A signal lamp's cable runs down inside the hollow mast post of a tow tug, and fitters reach it through a window that this part has to close. From the post's back edge and the floor, the window is 42 mm wide and 143 mm high, centred at x 45, z 1475.5, in a flat face that runs from x 0 to 85. A control plate ends below at z 1388, the post begins to lean at about z 1578, and two M5 threads are ready at x 20 and 70, z 1555. It sees only splashes and the odd bump from a sleeve or hand; 60 a year.

Two threads at the top are all there is to hold it, so the cover must be stiff enough to lie flat from there down. I make it a plain plate of 2 mm DC01, 64 x 173 mm with 5 mm corners, laser-cut and powder coated black.

It laps the window by 11 mm at each side and 15 mm at top and bottom. Its lower edge stands 1 mm above the control plate, so either comes off alone. The two 5.5 mm holes lie 7 mm from the edges.

The lower end is not screwed. A 10 N pull there, 166 mm below the screws, opens it by about 1.7 mm: 10 × 166³ / (3 × 210,000 × 42.7). That is acceptable for a cover over a cable, though it is no seal. In return, a fitter undoes only two screws.

The model, in CadQuery:

```python
"""Cable cover."""

import cadquery as cq

SIDES = (-1, 1)  # along x: toward the post's back edge, and away from it
COVER_T = 2
CLEAR = {3: 3.4, 4: 4.5, 5: 5.5, 6: 6.6, 8: 9, 10: 11, 12: 13.5, 16: 17.5}  # clearance holes by thread
PLATE_X, PLATE_W, PLATE_EDGE = 45, 64, 7
CABLE_COVER = (1389, 1562)


def plate_screws(span):
    return [(PLATE_X + s * (PLATE_W / 2 - PLATE_EDGE), z) for s in SIDES for z in (span[0] + PLATE_EDGE, span[1] - PLATE_EDGE)]


screws = plate_screws(CABLE_COVER)[1::2]

low, high = CABLE_COVER
plate = (
    cq.Workplane("XZ")
    .center(PLATE_X, (low + high) / 2)
    .rect(PLATE_W, high - low)
    .extrude(COVER_T)
    .edges("|Y")
    .fillet(5)
)
holes = cq.Workplane("XZ").pushPoints(screws).circle(CLEAR[5] / 2).extrude(COVER_T)

result = plate.cut(holes)
```
